This part drives a rubber track by the lugs on its inside. The lugs are 101.6 mm apart, 36 mm high and 100 mm wide; they taper from about 42 mm thick at the belt to 14 mm at the tip. The belt's cords lie 4.5 mm outside its inner face.

Two steel rings, 282 mm across and 116 mm apart, carry the belt on their rims. Your part fills the space between them. All three sit on a hub with a 140 mm pilot and are clamped by nine M10 screws, evenly spaced on a 163 mm circle. Nothing may stand above the rings' rims.

The hub gives 1,100 N·m, with peaks of 1,500 N·m, both ways, in grit and water. Each robot has two, so 120 a year.

The cords run on 282 + 9 = 291 mm, and 291π / 101.6 is nine pitches. So there are nine teeth, one outside each screw.

I make them round bars, 42 mm across on a 236 mm circle, standing out of a 206 mm ring. They push alike in both directions and let mud out. Between bars there are 38.7 mm, where the lug is about 19 mm thick. Their tips reach 278 mm, 2 mm a side below the rims, so the belt rides on the rings.

At peak, one bar may take the whole 1,500 N·m. A lug pushes a round bar through its middle, 118 mm from the axis, so that is 12.7 kN. Even at its tip that stresses the filleted root, about 36 mm thick, by only some 17 MPa.

For 120 a year I sand-cast it in ductile iron, parted at mid-width, with about 1° of draft each way. The bore stays as cast, 143 mm at its narrowest, and clears the pilot. Only the two end faces are turned, and the nine 11 mm holes drilled.

CAD program (CadQuery, mm):

```python
"""Sprocket."""

import math
import cadquery as cq

CLEAR = {3: 3.4, 4: 4.5, 5: 5.5, 6: 6.6, 8: 9, 10: 11, 12: 13.5, 16: 18}  # ISO 273 clearance holes
TEETH = 9
TOOTH_PCD = 236
TOOTH_R = 21
WHEEL_GAP = 116
HUB_PCD = 163
HALF_GAP = WHEEL_GAP / 2


def sprocket_casting():
    """Nine round bars on a ring, with one degree of draft each way from the middle."""
    def section(z):
        draft = abs(z) * math.tan(math.radians(1.05))
        root_r, tooth_r, fillet_r = 103 - draft, TOOTH_R - draft, 6 + draft
        pitch_r = TOOTH_PCD / 2

        # the root fillet touches both the ring and the bar
        to_ring, to_bar = root_r + fillet_r, tooth_r + fillet_r
        a = math.acos((to_ring**2 + pitch_r**2 - to_bar**2) / (2 * to_ring * pitch_r))
        centre = cq.Vector(to_ring * math.cos(a), to_ring * math.sin(a))
        bar = cq.Vector(pitch_r, 0)
        root = centre.normalized() * root_r
        flank = bar + (centre - bar).normalized() * tooth_r
        middle = centre + ((bar - centre).normalized() - centre.normalized()).normalized() * fillet_r

        def at(p, angle, side=1):
            c, s = math.cos(angle), math.sin(angle)
            return (p.x * c - side * p.y * s, p.x * s + side * p.y * c)

        step = 2 * math.pi / TEETH
        wire = cq.Workplane("XY", origin=(0, 0, z)).moveTo(*at(root, 0, -1))
        for k in range(TEETH):
            t = k * step
            wire = (
                wire.threePointArc(at(middle, t, -1), at(flank, t, -1))
                .threePointArc(at(cq.Vector(pitch_r + tooth_r, 0), t), at(flank, t))
                .threePointArc(at(middle, t), at(root, t))
                .threePointArc(at(cq.Vector(root_r, 0), t + step / 2), at(root, t + step, -1))
            )
        return wire.close().val()

    blank = cq.Solid.makeLoft([section(z) for z in (-HALF_GAP, 0, HALF_GAP)], True)
    bore = (
        cq.Workplane("XZ")
        .polyline([(0, -70), (72.9, -70), (71.5, 0), (72.9, 70), (0, 70)])
        .close()
        .revolve(360, (0, 0), (0, 1))
    )
    return cq.Workplane(obj=blank).cut(bore)


result = (
    sprocket_casting()
    .faces(">Z")
    .workplane(origin=(0, 0, 0))
    .polarArray(HUB_PCD / 2, 0, 360, TEETH)
    .hole(CLEAR[10])
)
```
